- Shows a ring of light on the front of a robot's shoulder, so that people can see its state from across a room.
- It sits in a round groove with a flat floor in a painted nylon cap: 61 mm outside, 46 mm inside. The cap is slightly domed, so the groove is 2 mm deep at its lower end and only 0.7 mm at the sides.
- Eight holes of 4 mm in the groove's floor, evenly spaced on a 53.5 mm circle, let the light of cyan LEDs through from behind.
- The eight points should blend into a ring.
- The arm may brush against things, so it should stand out by less than 2 mm.
- No load but its own weight; the shoulder swings at up to 180°/s.
- 200 a year.

The light arrives as eight spots about 21 mm apart, so the part must scatter as well as cover. A plain flat ring in milky cyan resin covers the holes, and its colour still reads as cyan when the LEDs are off.

Eight spots are too few to blend into a ring. The part lies right on the holes, and in 2.4 mm of resin the light spreads by about as much to each side: a 4 mm hole becomes a spot of about 9 mm, with 12 mm of dim ring before the next. A ring thick enough to close that gap would stand out too far. So the cap's designer is asked for 24 holes of 4 mm on the same circle in place of the eight, with an LED behind each. They are 7 mm apart, so their spots of 8.8 mm overlap by nearly 2 mm and join into a ring. The groove stays the same, and so does this part. Until the cap has those holes and LEDs, the light still shows as eight separate spots, and not as the ring that is wanted.

It measures 60.7 mm outside and 46.3 mm inside, which leaves 0.15 mm on each flank of the groove. That is enough for paint and a film of glue, and small enough to keep the ring centred by eye.

The thickness is 2.4 mm. The ring stands 0.4 mm proud at the groove's lower end and about 1.7 mm at the sides, where the cap falls away. So its outer edge can be seen from the side, and it stays under the 2 mm allowed. With no clips or pegs, either face can go outward. Printing needs no tool for 200 pieces.

The model, in build123d:

```python
"""Shoulder light guide."""

import math
from functools import cache
from build123d import *

SHOULDER_LIGHT = (61, 46)
SHOULDER_GUIDE = 2.4


def polygon(points, plane=Plane.XY):
    """A face through (u, v), or (u, v, r) for a rounded corner."""
    face = Face(Wire.make_polygon([(p[0], p[1], 0) for p in points]))
    for u, v, r in (p for p in points if len(p) > 2):
        face = face.fillet_2d(r, [min(face.vertices(), key=lambda corner: math.hypot(corner.X - u, corner.Y - v))])
    return plane * face


def lathe_section(profile):
    """Half a section through (diameter, z), or (diameter, z, c) for a chamfered corner."""
    points = [Vector(p[0] / 2, p[1]) for p in profile]
    outline = []
    for k, (p, here) in enumerate(zip(profile, points)):
        near = (points[k - 1], points[(k + 1) % len(points)])
        outline += [here + (other - here).normalized() * p[2] for other in near] if len(p) > 2 else [here]
    return polygon([(p.X, p.Y) for p in outline], Plane.XZ)


def turned(*profile):
    return Solid.revolve(lathe_section(profile), 360, Axis.Z)


def ring(outside, inside, z0, z1):
    return turned((inside, z0), (outside, z0), (outside, z1), (inside, z1))


@cache
def make_ring(outside, inside, height):
    """A flat ring; z = 0 is the face that lies on the groove's floor."""
    with BuildPart() as plain:
        add(ring(outside, inside, 0, height))
    return plain.part


result = make_ring(SHOULDER_LIGHT[0] - 0.3, SHOULDER_LIGHT[1] + 0.3, SHOULDER_GUIDE)
```
